A drone's motor shell runs on two 6004 bearings in one 42 mm bore, and their outer rings must be held apart and held down.

- The same part is used twice in each motor: between the two outer rings, and between the upper ring and the propeller clamp.
- Both gaps are 6 mm. A separate spacer, 25 mm across, sets the same distance between the inner rings and stands still while this part turns.
- It slides into the bore by hand and touches the bearings only at their outer rings.
- Axial load: up to 540 N.
- 80,000 a year.

The gap fixes the length at 6 mm, equal to the inner rings' spacing; a difference would load the bearings against each other. The outside is 41.9 mm, 0.1 mm under the bore, so it drops in without a press and still stays central.

The bore is 37 mm. That leaves 6 mm of air to the standing spacer inside, and a ring 2.45 mm wide to push on the bearing. Its 304 mm² carries 540 N at 1.8 MPa, so strength does not decide the material. I take 6061-T6 because it is light and cuts quickly.

It is turned from tube and parted off. That wastes little metal and makes the two end faces parallel.

The part in CadQuery (millimetres):

```python
"""Outer spacer."""

import cadquery as cq

BEARING_D = 42
SPACER_L = 6

outside = BEARING_D - 0.1
wall = 2.45
length = SPACER_L

result = (
    cq.Workplane("XY")
    .circle(outside / 2)
    .circle(outside / 2 - wall)
    .extrude(length)
)
```
